This piece spans the upper arm of a delivery robot, between shoulder and elbow housings. Their axes are 350 mm apart. Each has a socket of 40.1 mm bore, whose floor lies 34 mm from its axis.

Distances below run from the shoulder end of the piece.

- Each housing is bonded on and held by two M3 screws, top and bottom, 8 mm from the end.
- Printed bumpers slide over the piece, with a 40.3 mm bore. Each has one M3 screw, on the right-hand side, at 26 and 256 mm.
- Cable covers lie along both sides, with M3 screws at 81 and 201 mm.

The shoulder drive bends it with up to 60 N m. The less it weighs, the more the arm can lift. 50 a year.

Both sockets are round and in line, so plain drawn tube does the job: 40 mm outside, sawn to 350 - 2 x 34 = 282 mm. It needs no machining but ten drilled and tapped holes, made in a jig. A milled beam would cost more and twist more for its weight.

The screws set the wall. At 3 mm, an M3 thread gets six turns straight in the tube, without inserts or nuts. Strength follows easily: the section modulus is 3,000 mm³, so 60 N m gives 20 MPa, far below what 6061-T6 bears, even beside the holes.

The tube weighs about 270 g. A thinner wall would still be strong enough, but would save less than it costs in threaded bushes. It is anodised against weather.

The part in OpenSCAD (millimetres):

```openscad
// Upper arm tube. x runs from the shoulder's axis toward the elbow, so the tube's shoulder end lies at x = 34; z points to the right-hand side.

$fn = 96;

UPPER_ARM_L = 350;
TUBE_D = 40;
TUBE_WALL = 3;
TUBE_X = 34;
NECK_X = 54;
NECK_H = 46;
BUMPER_L = 52;
BUMPER_SCREW_X = 20;

TUBE_SCREWS = [TUBE_X + 8, UPPER_ARM_L - TUBE_X - 8];
STRIP_SCREWS = [for (k = [-1, 1]) UPPER_ARM_L / 2 + k * 60];
BUMPER_SCREWS = [for (end = [-1, 1])
    UPPER_ARM_L / 2 + end * (UPPER_ARM_L / 2 - NECK_X - BUMPER_L / 2 + BUMPER_SCREW_X)];


module drilled(d, depth) {
    translate([0, 0, -depth])
        cylinder(d = d, h = depth);
}

module tube_threads() {
    for (angle = [0, 180], x = TUBE_SCREWS)
        rotate([angle, 0, 0])
            translate([x, NECK_H / 2, 0])
                rotate([-90, 0, 0])
                    drilled(3, 8);

    for (x = BUMPER_SCREWS)
        translate([x, 0, TUBE_D / 2 + 2])
            drilled(3, 8);

    for (angle = [0, 180], x = STRIP_SCREWS)
        rotate([angle, 0, 0])
            translate([x, 0, TUBE_D / 2 + 3])
                drilled(3, 8);
}

module tube() {
    difference() {
        translate([TUBE_X, 0, 0])
            rotate([90, 0, 90])
                linear_extrude(UPPER_ARM_L - 2 * TUBE_X)
                    difference() {
                        circle(d = TUBE_D);
                        circle(r = TUBE_D / 2 - TUBE_WALL);
                    }
        tube_threads();
    }
}

tube();
```
